- Holds two magnetic switches that report the ends of a finger drive's travel, and covers its gear.
- Datum: the gear's axis is z, with z = 0 on the mounting plate. The gear is 20 mm over its teeth and ends at z = -11. A second gear meshes with it on the +y side.
- A magnet in the gear runs at 6.5 mm radius. It stands at 90 degrees with the finger open and turns on by 194 degrees.
- Each switch, 4 x 3 x 1.5 mm, is glued in, and trips when the magnet is still 25 degrees away. It has three thin leads.
- An M2 x 8 screw comes through the 2.5 mm plate at x = 9.5, y = -9.5.
- A fixed wall lies at z = -16.5.
- There is no load beyond its own weight. 20 a year, indoors.

To trip at the ends of travel, the switches must sit 25 degrees beyond them: at 90 - 25 = 65 and 90 + 194 + 25 = 309 degrees. Pockets 1.5 mm deep put them flush with the face, 0.6 mm from the gear. The pockets run in to a 6 mm central hole, where the leads leave.

A 19 mm disc, 3.4 mm thick, covers the gear's face but for the tips of its teeth, and ends 1.5 mm short of the wall. One arm leads to a 6 mm round post that stands on the plate beside the gear. The post clears the teeth by 0.4 mm and lies away from the second gear. Its end has a 3 mm hole for a brass M2 insert, because the screw may have to come out again. One screw in a round post doesn't set the holder's angle: each degree that it turns on the plate shifts the trip at the open end by 1.7 degrees. So a foot, 2 mm wide and 4.5 mm high, runs from the post along the plate, 1.1 mm outside the teeth, to the head of one of the drive's own screws, which is 3 mm across and stands on the plate at x = 0, y = -9.55. Tightening the holder's screw turns the foot against that head, 9.5 mm from the post. An error of 0.3 mm there, from sintering and the screws' clearance, turns the holder by 1.8 degrees and shifts the trip by 3, which is 1.4 degrees at each finger joint. The tips of the teeth, showing evenly round the disc, are the check.

Post, pockets and insert hole all face the plate, so two set-ups would do to mill the part, but most of a 15 mm thick block would be cut away, and a small cutter would have to reach 13 mm down beside the post for the pockets. Sintered PA12 makes the part in one piece without a mould.

The model, in build123d:

```python
"""Limit holder. It covers the finger drive's gear and holds the two Hall switches that the gear's magnet trips."""

import math
from collections import namedtuple
from build123d import *

PITCH = {1.6: 0.35, 2: 0.4, 2.5: 0.45, 3: 0.5, 4: 0.7, 8: 0.75, 12: 1}  # M8 and M12 are fine threads
INSERT_HOLE = {2: 3, 3: 4, 8: 10, 12: 14}  # heat-set inserts
Bore = namedtuple("Bore", "at along d depth kind lead", defaults=("drill", 0))
NZ = (0, 0, -1)
FLEXION = 90  # range of each digit joint
PULLEY_R = (6.5, 4.5, 3)  # to the tendon's centre, at MCP, PIP and DIP
MAGNET_R = 6.5
CAPSTAN_TRIP = 25
TIE_BOSS = 3
LIMIT_LUG, LIMIT_Z, LIMIT_D = (9.5, -9.5), (-15, -11.6), 19
SWITCH = (4, 3, 1.5)  # Hall limit switch, TO-92S
LUG_R, HEAD_D = 9.55, 3  # a screw head on the plate, straight below the gear's axis: distance, diameter
LIMIT_FOOT = (2, 4.5, 0.05)  # width, height, and the gap to that head before the holder's screw is tightened
CAPSTAN_R = 6.5
TENDON_RATE = math.radians(sum(PULLEY_R))  # mm of tendon for one degree at each of the three joints


def tap_drill(d):
    return round(d - PITCH[d], 2 if d < 4 else 1)


def cutters(holes):
    """The solids that a list of holes takes away. A blind thread has its tap drill's depth beyond it."""
    out = []
    for h in holes:
        mouth = Plane(origin=h.at, z_dir=h.along)
        out.append(Solid.make_cylinder(h.d / 2, h.depth, mouth))
        if h.kind == "tap":
            out.append(Solid.make_cylinder(tap_drill(h.d) / 2, h.depth + 2 * PITCH[h.d], mouth))
        if h.kind == "point":
            out.append(Solid.make_cone(h.d / 2, 0, 0.3 * h.d, mouth.offset(h.depth)))
        if h.lead:
            out.append(Solid.make_cone(h.d / 2 + h.lead, h.d / 2, h.lead, mouth))
    return out


def slab(x, y, z):
    """A box between pairs of coordinates."""
    low, high = zip(*(sorted(pair) for pair in (x, y, z)))
    return Solid.make_box(*(b - a for a, b in zip(low, high)), Plane(origin=low))


CAPSTAN_TURN = math.degrees(TENDON_RATE / CAPSTAN_R)  # degrees for one degree at each finger joint
SWITCH_ANGLES = (90 - CAPSTAN_TRIP, 90 + FLEXION * CAPSTAN_TURN + CAPSTAN_TRIP)  # the magnet stands at 90 with the digit open
LIMIT_INSERT = Bore((*LIMIT_LUG, 0), NZ, INSERT_HOLE[2], 6.5)

with BuildPart() as holder:
    with BuildSketch(Plane.XY.offset(LIMIT_Z[0])):
        Circle(LIMIT_D / 2)
        SlotCenterPoint((LIMIT_LUG[0] / 2, LIMIT_LUG[1] / 2), LIMIT_LUG, 2 * TIE_BOSS)
        Circle(3, mode=Mode.SUBTRACT)  # the leads leave here
    extrude(amount=LIMIT_Z[1] - LIMIT_Z[0])
    with Locations((*LIMIT_LUG, LIMIT_Z[0] / 2)):
        Cylinder(TIE_BOSS, -LIMIT_Z[0])
    foot_y = -LUG_R - HEAD_D / 2 - LIMIT_FOOT[2]
    add(slab((-HEAD_D / 2, LIMIT_LUG[0]), (foot_y - LIMIT_FOOT[0], foot_y), (-LIMIT_FOOT[1], 0)))  # tightening turns this foot against the head, which sets the angle
    for angle in SWITCH_ANGLES:
        add(slab((0, MAGNET_R + SWITCH[1] / 2 + 0.2), (-SWITCH[0] / 2 - 0.2, SWITCH[0] / 2 + 0.2), (LIMIT_Z[1] - SWITCH[2], LIMIT_Z[1])).rotate(Axis.Z, angle), mode=Mode.SUBTRACT)
    add(cutters([LIMIT_INSERT]), mode=Mode.SUBTRACT)

result = holder.part
```
